Therapists unlock a leg section of a treatment table by squeezing a paddle up under the seat's edge. It hinges in a plastic holder fixed below the seat frame.

Datum: the holder's top face, x outward, z up.
- Hinge pin, 4 mm, across the holder at x = 6, z = -9.
- The holder is 45 mm wide inside, 27 mm high, open below and outward. Its rear wall is at x = -17.
- A 1.2 mm cable with a nipple runs inward at z = -21, on the centreline. It has to be pulled 7 mm within 30° of swing, and must be laid in without threading.
- A return spring, 11 mm outside with 1.4 mm wire, presses 40 N from the holder's roof (z = -3) at x = 14, with 20 mm of length.
- The cushion's edge is 45 mm out. The grip must be found by touch and bear a 100 N squeeze.
- Disinfectant daily.

1,600 a year.

At 1,600 a year a simple two-part mould pays, so the paddle is black PA6 with 30 % glass fibre, which is stiff and takes disinfectant.

The cable sits 12 mm below the pin, and its nipple bears on the lug's outer face, 10 mm inward of the pin, so 30° of swing draws it by 12 sin 30° + 10 (1 - cos 30°) = 7.3 mm. A face only 4 mm inward would draw it 6.5 mm, 0.5 mm short. A small lug takes the nipple, with a 1.3 mm slot open at the top for the wire. At full swing the lug leans 30° toward the pull and the wire slopes some 9° more, so the nipple would slide up a plain face and out of the slot unless friction exceeded 0.8, while metal on nylon gives 0.2 to 0.4. So the lug has a lip over the nipple, 2 mm thick and 3.8 mm long, slotted like the lug: the wire is laid in with the nipple beyond the lip, then drawn in under it. The lip is 2 mm above the wire's middle, for a nipple 3 to 3.8 mm thick; one of 3 mm rides up 0.5 mm to it, which still leaves 7.1 mm of pull. A window in the plate below, a little larger than the lip, lets it draw straight. A ring 2.5 mm high centres the spring.

A 4 mm plate forms the grip. It reaches x = 87, some 42 mm beyond the cushion, and widens from a neck of about 44 mm to 66 mm, so that fingers find it. A 100 N squeeze at x = 68 bends the neck with 4.2 Nm: 35 MPa in the plate alone, and the two cheeks that carry the pin stiffen it there.

The plate's straight inner end meets the holder's rear wall and stops the paddle at rest.

Everything draws straight out of the mould, with 1 to 2° of draft. Only the 4.2 mm pin hole crosses that direction, so it is drilled afterwards.

CAD program (CadQuery, mm):

```python
"""Paddle."""

from math import asin, atan2, cos, degrees, dist, hypot, radians, sin
import cadquery as cq

PADDLE_PIVOT = (6, -9)
PADDLE_TIP = (68, 14, 19)
HOLDER = (40, 52, 27)
PADDLE_HOLE = 4.2
CABLE_Z = -21
WIRE_SLOT = 1.3
SPIGOT = (5, 7.5, 2.5)
SPIGOT_X = 14
SPIGOT_ZS = (-23, -3)


def polar(r, angle, x=0, z=0):
    return x + r * cos(radians(angle)), z + r * sin(radians(angle))


def contour(plane, *corners):
    """The outline of a taut line round circles (x, y, r), anticlockwise; r < 0 is a hollow corner."""
    runs = []
    for (x0, y0, r0), (x1, y1, r1) in zip(corners, corners[1:] + corners[:1]):
        heading = degrees(atan2(y1 - y0, x1 - x0) - asin((r1 - r0) / hypot(x1 - x0, y1 - y0)))
        runs.append((polar(r0, heading - 90, x0, y0), polar(r1, heading - 90, x1, y1)))
    outline = plane.moveTo(*runs[0][0])
    for (_, b), (c, _) in zip(runs, runs[1:] + runs[:1]):
        outline = outline.lineTo(*b)
        if dist(b, c) > 1e-6:
            outline = outline.tangentArcPoint(c, relative=False)
    return outline.close()


def wire_slot(x):
    """The release cable's wire is laid in from above."""
    return (
        cq.Workplane("XY", origin=(x, 0, CABLE_Z - WIRE_SLOT / 2))
        .rect(9, WIRE_SLOT)
        .extrude(7, taper=-1)
    )


def paddle_moulding():
    (x, z), (tip, half, r) = PADDLE_PIVOT, PADDLE_TIP
    side = contour(
        cq.Workplane("XZ"),
        (x + 11, z - 5.2, 5), (x, z, 5), (x - 8, -23, 0), (x + 32, -23, 0),
    ).extrude(30, both=True)
    cheeks = (
        cq.Workplane("XY", origin=(0, 0, -23))
        .pushPoints([(15, -20), (15, 20)])
        .rect(50, 4)
        .extrude(20, taper=1)
        .intersect(side)
    )
    plate = contour(
        cq.Workplane("XY", origin=(0, 0, -27)),
        (-14.8, 20.3, 2), (-14.8, -20.3, 2), (26, -42.3, -20),
        (tip, -half, r), (tip, half, r), (26, 42.3, -20),
    ).extrude(4, taper=2)
    # the window leaves the lug's outer half as a lip over the nipple, and is open below for the mould
    lug = cq.Workplane("XY", origin=(x - 10, 0, -23)).rect(8, 12).extrude(6, taper=1)
    window = cq.Workplane("XY", origin=(x - 7.4, 0, -27)).rect(5.6, 14.8).extrude(8, taper=2)
    return (
        plate.union(cheeks)
        .union(lug)
        # foot of the lug and the inner feet of the cheeks
        .edges(cq.selectors.BoxSelector((-9, -19, -23.1), (25, 19, -22.9)))
        .fillet(1)
        .cut(window)
        .cut(wire_slot(x - 10))
        .union(washer(*SPIGOT).translate((SPIGOT_X, 0, SPIGOT_ZS[0])))
    )


def washer(bore, d, t):
    """A ring whose walls have 1 degree of draft."""
    lean = t * sin(radians(1))
    return (
        cq.Workplane("XZ")
        .polyline([(bore / 2, 0), (d / 2, 0), (d / 2 - lean, t), (bore / 2 + lean, t)])
        .close()
        .revolve(360, (0, 0, 0), (0, 1, 0))
    )


pivot_hole = (
    cq.Workplane("XZ")
    .center(*PADDLE_PIVOT)
    .circle(PADDLE_HOLE / 2)
    .extrude(HOLDER[1] / 2, both=True)
)

result = paddle_moulding().cut(pivot_hole)
```
